A crossbar hangs under two roof rails, 600 mm apart, and slides along them; this plate joins it to the guide blocks of one rail. Datum: the crossing of rail and crossbar.

Two guide blocks hang from the rail, 58 mm ahead and behind. Each is 61 mm long with M4 threads at 26 × 26 mm, facing down. The crossbar lies 9.5 mm below them; it is slotted profile 80 mm wide, with M8 slots 20 mm to either side. The rail's underside is 13 mm above the blocks' faces.

At one rail only, a drive nut's block must be fixed too, by two M5 screws 58 mm back and 28 and 52 mm inward. Its threaded face looks down, level with the guide blocks' faces. I want one part for both sides. A sitter may pull down with 500 N, 695 mm from the cabin's middle. Twelve a year.

The pull outside the rails loads the near saddle with 500 × (695 + 300) / 600 = 829 N.

It is a flat 6061 plate, laser-cut, 9.53 mm thick to fill the gap between blocks and crossbar. At 156 mm long it reaches past the crossbar on both sides. The eight M4 screws come up from below, and the nearest heads clear the crossbar's edge by 1.5 mm. Two M8 screws go down into the crossbar, with their heads between the blocks and under the rail.

Half the load, 415 N, acts 38 mm from a block's middle: 15.8 Nm. Across the 9 mm hole, 37 mm of plate remains, so 28 MPa.

An ear 24 mm wide reaches 60 mm inward for the drive nut's two screws. It stands beside the crossbar, so they can be reached from below. Every hole goes straight through, so the same plate turned over fits the other rail, where the ear stays empty.

The bare blank could be screwed to nothing, so the model has all twelve holes, with x back and y inward from the datum: eight of 4.5 mm at x = ±45 and ±71, y = ±13, for the guide blocks; two of 9 mm at x = ±20, y = 0, for the crossbar; two of 5.5 mm at x = 58, y = 28 and 52, for the drive nut.

The model, in CadQuery:

```python
"""Saddle."""

import cadquery as cq

PLATE = 9.53
SADDLE = [(-78, -28), (78, -28), (78, 18), (70, 18), (70, 60), (46, 60), (46, 18), (-78, 18)]

bores = [
    *((x, y, 4.5) for x in (-71, -45, 45, 71) for y in (-13, 13)),  # M4, guide blocks
    (-20, 0, 9), (20, 0, 9),  # M8, crossbar
    (58, 28, 5.5), (58, 52, 5.5),  # M5, drive nut's block
]
radius = 3

result = cq.Workplane("XY").polyline(SADDLE).close().extrude(PLATE).edges("|Z").fillet(radius)
for x, y, d in bores:
    result = result.faces(">Z").workplane(origin=(x, y, PLATE)).hole(d)
```
